An end cover for a torque motor, which also carries the shaft's rear bearing and an encoder. Measure from the stator housing's rear face, inward positive.

- Housing: register 307 across, 3 deep; outside 332; M5 screws on a 318 circle, nine every 40° from 20° and six at 40, 80, 160, 200, 280 and 320°; 5 mm dowel at 0°.
- Bearing: 75 outside, from 20 to 36, free to slide; a wave spring needs 3 mm behind it.
- Shaft: 45 mm journal ends at 14, then a 12 mm stub.
- Encoder: 58 across, put in from outside against a seat at 7, three M3 on a 48 circle; its hub, 20 across, sits on the stub and reaches in to 11.
- Support plate: at −10, with a 64 mm opening.
- Winding: ends at 0, radius 121 to 144; leads leave at radius 132, at 0°.
- Rotor ring: ends at 9, from radius 110 outward.
- Load on bearing: 2.0 kN at peak, about 8 kN in a runaway stop.
- 300 a year.

A deep boss on a thin disc would waste most of a solid blank: 332 × 48 mm of aluminium weighs 11 kg. At 300 a year a sand-casting pattern is the better buy, so the shield is cast in A356 with 2° draft and 3 mm radii, then machined at its seats.

The web is 7 mm thick and leaves 3 mm to the winding. Six ribs brace the bearing boss. They are 32 mm high at the boss and fall outward, which leaves about 2.5 mm under the end of the rotor ring.

The bearing's bore runs 3 mm past the bearing for the spring. A recess behind it clears the shaft's shoulder. From outside, a pocket with a close pilot centres the encoder, which has no bearing of its own. Bearing seat and housing spigot are cut in one setting. The dowel enters a radial slot, so that it clocks the shield without fighting the spigot. A 22 mm hole lets the leads out.

The part in CadQuery (millimetres):

```python
"""Rear shield. z runs inward along the shaft, with the stator housing's rear face at z = -59; 0° lies at +x."""

import math
import cadquery as cq

CLEAR = {2.5: 2.9, 3: 3.4, 4: 4.5, 5: 5.5, 6: 6.6, 8: 9, 10: 11}
EDGE = 0.5  # lead-in chamfers and broken edges
SLIP, WIDE_SLIP = 0.04, 0.15  # play: round the encoder, added to the pilot's radius; in the housing's register, off the spigot's diameter
DOWEL_PLAY, DOWEL_SLOT = 0.02, 2  # beside a register a dowel only clocks: it enters a radial slot, so much wider and longer
DRUM_R = 166
DRUM_END = 69
RIM_R = 159  # circle of the M5 rim screws
REAR_SCREWS = [20, 60, 100, 140, 180, 220, 260, 300, 340]  # degrees from +x, toward +y
TIE_SCREWS = [40, 80, 160, 200, 280, 320]
REAR_SEAM = -59
REGISTER_R = 153.5
SPIGOT_H = 2.5
WEB_FACE = 62  # the web's inner face is at z = -62
DOWEL_D = 5
REAR_DOWEL_ANGLE = 0
STOCK, CAST_FILLET, DRAFT, PARTING = 2.5, 3, 2, DRUM_END - 0.5
RIB_T, RIB_END, RIB_LOW = 7, 117, 7
SHIELD_RIBS, SHIELD_BOSS_R, SHIELD_BOSS_END, SHIELD_RIM_R, SHIELD_RIB_H = 6, 47, -21, 147, 32
POCKET_R, POCKET_FLOOR, ENCODER_SEAT, SHAFT_HOLE_R = 32, -55, -52, 12
SPRING_SEAT, RECESS_R, RECESS_FLOOR = -42, 31, -46
LEAD_R, LEAD_HOLE = 132, 22  # way of the motor leads
BEARING_R = 37.5
ENCODER_R = 29
ENCODER_SCREW_R = 24


def polar(r, angle):
    return r * math.cos(math.radians(angle)), r * math.sin(math.radians(angle))


def spaced(count, start=0):
    return [start + k * 360 / count for k in range(count)]


def chamfered(corners):
    """Corners (r, z), or (r, z, chamfer), as a plain list of points."""
    points = []
    for k, (r, z, *size) in enumerate(corners):
        for other in (corners[k - 1], corners[(k + 1) % len(corners)]) if size else ():
            share = size[0] / math.dist((r, z), other[:2])
            points.append((r + (other[0] - r) * share, z + (other[1] - z) * share))
        if not size:
            points.append((r, z))
    return points


def turned(corners):
    """A round piece, from its half section."""
    return cq.Workplane("XZ").polyline(chamfered(corners)).close().revolve(360, (0, 0, 0), (0, 1, 0))


def holes(places, d, start, end):
    """Holes along z, between two levels."""
    return cq.Workplane(origin=(0, 0, start)).pushPoints(places).circle(d / 2).extrude(end - start)


def dowel_slot(radius, angle, d, start, end):
    """A slot along z, between two levels."""
    return (
        cq.Workplane(origin=(0, 0, start))
        .pushPoints([polar(radius, angle)])
        .slot2D(d + DOWEL_SLOT, d + DOWEL_PLAY, angle)
        .extrude(end - start)
    )


def rim(angles):
    return [polar(RIM_R, a) for a in angles]


SPIGOT_R = REGISTER_R - WIDE_SLIP / 2
SPIGOT_END = REAR_SEAM + SPIGOT_H
ENCODER_PILOT_R = ENCODER_R + SLIP  # centres the bearingless encoder
ENCODER_SCREWS = [polar(ENCODER_SCREW_R, a) for a in spaced(3)]
REAR_SLOT = (RIM_R, REAR_DOWEL_ANGLE, DOWEL_D)


def lean(height):
    return height * math.tan(math.radians(DRAFT))


def cast_outside(back, parting, rim_top):
    """Back and rim of a casting, drafted both ways from the parting."""
    widest = DRUM_R + STOCK + lean(abs(rim_top - parting))
    return [(0, back), (widest - lean(abs(back - parting)), back), (widest, parting), (DRUM_R + STOCK, rim_top)]


def cast_body(corners, web):
    """A round casting, with a radius wherever a wall rises from the web's face."""
    half = (
        cq.Sketch()
        .polygon([*corners, corners[0]])
        .vertices(cq.selectors.BoxSelector((0, web - 0.1, -1), (2 * DRUM_R, web + 0.1, 1)))
        .fillet(CAST_FILLET)
    )
    return cq.Workplane("XZ").placeSketch(half).revolve(360, (0, 0, 0), (0, 1, 0))


def cast_pocket(radius, mouth, floor):
    """A pocket on the axis, which is cast in and machined later."""
    half = (
        cq.Sketch()
        .polygon([(0, mouth), (radius, mouth), (radius - lean(abs(floor - mouth)), floor), (0, floor), (0, mouth)])
        .vertices(cq.selectors.NearestToPointSelector((radius, floor, 0)))
        .fillet(CAST_FILLET)
    )
    return cq.Workplane("XZ").placeSketch(half).revolve(360, (0, 0, 0), (0, 1, 0))


def rib(root, high):
    """A drafted rib along x, with a radius at its foot, that stands on z = 0 and falls outward from a hub of radius root."""
    half, sunk, slope = RIB_T / 2, 0.1, (high - RIB_LOW) / (RIB_END - root)
    flare, start = half + 2 * CAST_FILLET, root - RIB_T
    flank = (
        cq.Sketch()
        .polygon([(0, -1), (flare, -1), (flare, -sunk), (half, -sunk), (half - lean(high), high), (0, high), (0, -1)])
        .vertices(cq.selectors.NearestToPointSelector((half, 0, 0)))
        .fillet(CAST_FILLET)
    )
    coves = cq.Workplane()
    bulge = CAST_FILLET * (1 - math.sqrt(0.5))
    for z in (-sunk, high):  # the radius between rib and hub, which both lean
        x, y = math.sqrt((root + lean(high - z)) ** 2 - flare ** 2 / 2) - sunk, half - lean(z) - sunk
        coves = (
            coves.copyWorkplane(cq.Workplane(origin=(x, y, z)))
            .moveTo(-CAST_FILLET, -CAST_FILLET)
            .lineTo(CAST_FILLET, -CAST_FILLET)
            .lineTo(CAST_FILLET, 0)
            .threePointArc((bulge, bulge), (0, CAST_FILLET))
            .lineTo(-CAST_FILLET, CAST_FILLET)
            .close()
        )
    side = cq.Workplane("YZ", origin=(RIB_END - half, 0, 0)).placeSketch(flank)
    above = (
        cq.Workplane("XZ")
        .polyline([
            (start - RIB_T, high + 2 * slope * RIB_T), (RIB_END + RIB_T, RIB_LOW - slope * RIB_T),
            (RIB_END + RIB_T, 2 * high), (start - RIB_T, 2 * high)])
        .close()
        .extrude(flare, both=True)
    )
    return (
        coves.loft()
        .union(side.extrude(-(RIB_END - half - start)))
        .union(side.revolve(90, (0, 0, 0), (0, -1, 0)))
        .mirror("XZ", union=True)
        .cut(above)
    )


def shield_casting():
    back, rim_top, boss_top = -DRUM_END - STOCK, SPIGOT_END + STOCK, SHIELD_BOSS_END + STOCK
    fin = rib(SHIELD_BOSS_R, SHIELD_RIB_H).translate((0, 0, -WEB_FACE))
    casting = cast_body([
        *cast_outside(back, -PARTING, rim_top), (SHIELD_RIM_R, rim_top), (SHIELD_RIM_R - lean(rim_top + WEB_FACE), -WEB_FACE),
        (SHIELD_BOSS_R + lean(boss_top + WEB_FACE), -WEB_FACE), (SHIELD_BOSS_R, boss_top), (0, boss_top)], -WEB_FACE)
    casting = casting.cut(cast_pocket(RECESS_R, boss_top, SPRING_SEAT + STOCK))
    for angle in spaced(SHIELD_RIBS, 180 / SHIELD_RIBS):
        casting = casting.union(fin.rotate((0, 0, 0), (0, 0, 1), angle))
    return casting


shield = (
    shield_casting()
    .intersect(turned([
        (SHAFT_HOLE_R, ENCODER_SEAT), (ENCODER_PILOT_R, ENCODER_SEAT), (ENCODER_PILOT_R, POCKET_FLOOR), (POCKET_R, POCKET_FLOOR), (POCKET_R, -DRUM_END, EDGE),
        (DRUM_R, -DRUM_END), (DRUM_R, REAR_SEAM), (SPIGOT_R, REAR_SEAM), (SPIGOT_R, SPIGOT_END, EDGE),
        (LEAD_R, SPIGOT_END), (LEAD_R, SHIELD_BOSS_END), (BEARING_R, SHIELD_BOSS_END, 2 * EDGE), (BEARING_R, SPRING_SEAT),
        (RECESS_R, SPRING_SEAT), (RECESS_R, RECESS_FLOOR), (SHAFT_HOLE_R, RECESS_FLOOR)]))
    .cut(holes(rim(REAR_SCREWS + TIE_SCREWS), CLEAR[5], -DRUM_END, REAR_SEAM))
    .cut(dowel_slot(*REAR_SLOT, -DRUM_END, REAR_SEAM))
    .cut(holes([(LEAD_R, 0)], LEAD_HOLE, -DRUM_END, SPIGOT_END))
    .cut(holes(ENCODER_SCREWS, 3, ENCODER_SEAT, RECESS_FLOOR))
)

result = shield
```
